A turning dome on each side of a toy dinosaur's head also works the tusk below it.
- Datum: the dome's axis; distances run out from the robot's middle plane.
- Gear behind: face at 43.7, with a raised ring of 14.74 mm radius up to 45. Its 1.2 mm flange has two opposite notches of 3.3 mm radius, centred 14.9 mm from the axis, open at the rim and cut no further in than 14.8 mm from the axis, for features of the dome.
- Fixed peg: 6.6 mm shank; an 8 mm head starts at 54.5 and keeps the dome on.
- Tusk: pivot 23.7 mm below and 2.6 mm in front of the axis. A round heel of 5 mm radius, 8.2 mm behind the pivot, starts at 43.9. It should be pushed about 1.8 mm twice a turn and rest on the dome between pushes.
- About 118 rpm, dry, light load.
- Visible piece, bright colour. 100,000 a year.

The dome is both ornament and cam, so one moulding does both. Yellow ABS, injection moulded, gives a coloured outside that needs no finishing.

Its rim has a 16.3 mm radius, on which the heel rests. With the pivot 23.8 mm away, the heel then sits against the rim behind the pivot. Two lobes reach 18.1 mm and so give the 1.8 mm push. They run from 42.6 to 46: the lower part drops into the gear's notches and carries the drive, and the upper part works the heel. Their top edges are rounded.

The wall is 1.6 mm. The skirt presses on the gear's ring. At the top a boss gives the peg a bearing 6 mm long, with 0.25 mm of clearance at its inner end and, by the draft, 0.38 mm at the top, far from the gear's own bearing, so the dome does not wobble. The top ends at 54.3, 0.2 mm under the peg's head. Four shallow grooves make the turning visible.

The model, in build123d:

```python
"""Dome."""

import math
from build123d import *

LOW_DRAFT = 0.6
LEAD_IN = 0.3
RUN = 0.25


def polar(r, angle, centre=(0, 0)):
    return centre[0] + r * math.cos(math.radians(angle)), centre[1] + r * math.sin(math.radians(angle))


def slope(angle):
    return math.tan(math.radians(angle))


DOME_FLANGE_X = 42.5
DOME_X0 = 43.7
DOME_R, DOME_SKIRT_X, DOME_X1, DOME_TOP_R, DOME_WAIST, DOME_WALL = 16.3, 45, 54.3, 7.6, (13.2, 50.6), 1.6
DOME_BOSS_END_X = DOME_X1 - 6
DOME_GROOVES, DOME_GROOVE_W, DOME_GROOVE_H = 4, 2, 0.5
LOBES, LOBE_R, LOBE_D, LOBE_H = 2, 18.1, 6.4, 2.3
DOME_SHANK_D = 6.6


def post(a, b, d, mode=Mode.ADD, draft=LOW_DRAFT):
    """A round boss or core from point a, where it is d across, narrowing to point b."""
    way = Vector(b) - Vector(a)
    plane = Plane(a, z_dir=way)
    if draft:
        add(Solid.make_cone(d / 2, d / 2 - way.length * slope(draft), way.length, plane), mode=mode)
    else:
        add(Solid.make_cylinder(d / 2, way.length, plane), mode=mode)


def hole(a, b, d, lead_in=LEAD_IN, draft=0.0):
    """A cored hole from its mouth a, which has a lead-in, to b, where it is d across."""
    way = Vector(b) - Vector(a)
    mouth = d + 2 * way.length * slope(draft)
    post(a, b, mouth, Mode.SUBTRACT, draft)
    if lead_in:
        add(Solid.make_cone(mouth / 2 + lead_in, mouth / 2 - 0.1, lead_in + 0.1, Plane(a, z_dir=way)), mode=Mode.SUBTRACT)


def drawn(shape, plane, start, end, draft=0.0, mode=Mode.ADD):
    """Extrudes a flat shape from start to end along the plane's normal, narrowing by the draft."""
    for face in (plane.offset(start) * shape).faces():
        face = face if face.normal_at().dot(plane.z_dir) * (end - start) > 0 else -face
        extrude(face, abs(end - start), taper=draft, mode=mode)


def rect(u0, u1, v0, v1, r=0.0):
    face = Face(Wire.make_polygon([(u0, v0), (u1, v0), (u1, v1), (u0, v1)]))
    return face.fillet_2d(r, face.vertices()) if r else face


def arcs(*runs):
    """A face bounded by runs of points: a line through two, an arc through three."""
    return Face(Wire([Edge.make_line(*run) if len(run) == 2 else Edge.make_three_point_arc(*run) for run in runs]))


def disc(at, d):
    return Face(Wire.make_circle(d / 2, Plane((*at, 0))))


TOP = Plane.XY


def lobe(grow=0.0):
    """The cam lobe on the dome's rim, on +x."""
    return disc((LOBE_R - LOBE_D / 2, 0), LOBE_D + 2 * grow) - disc((0, 0), 2 * (DOME_R - DOME_WALL + 0.2 - grow))


def dome_section(inset):
    """Half the dome's section, less inset at the side and the top; the foot stays, so the hollow is open below."""
    r, top, foot = DOME_R - inset, DOME_X1 - inset, DOME_X0
    shoulder, crown = (r, DOME_SKIRT_X), (DOME_TOP_R - inset / 3, top)
    return arcs(((0, foot), (r, foot)), ((r, foot), shoulder), (shoulder, polar(inset, 215, DOME_WAIST), crown), (crown, (0, top)), ((0, top), (0, foot)))


with BuildPart() as dome:
    revolve(Plane.XZ * dome_section(0), Axis.Z)
    with BuildPart(mode=Mode.SUBTRACT):
        for k in range(DOME_GROOVES):
            drawn(rect(0, DOME_R + 1, -DOME_GROOVE_W / 2, DOME_GROOVE_W / 2).rotate(Axis.Z, 360 * (k + 0.5) / DOME_GROOVES), TOP, DOME_X0, DOME_X1)
        revolve(Plane.XZ * dome_section(DOME_GROOVE_H), Axis.Z, mode=Mode.SUBTRACT)
    for k in range(LOBES):
        with BuildPart() as cam:
            drawn(lobe().rotate(Axis.Z, 360 * k / LOBES), TOP, DOME_FLANGE_X + 0.1, DOME_X0 + LOBE_H)
            fillet(cam.faces().sort_by(Axis.Z)[-1].edges().filter_by(lambda e: e.radius < LOBE_D), 0.4)
    revolve(Plane.XZ * dome_section(DOME_WALL), Axis.Z, mode=Mode.SUBTRACT)
    post((0, 0, DOME_X1 - DOME_WALL), (0, 0, DOME_BOSS_END_X), DOME_SHANK_D + 2.8)
    hole((0, 0, DOME_X1), (0, 0, DOME_BOSS_END_X), DOME_SHANK_D + RUN, 0, LOW_DRAFT)

result = dome.part
```
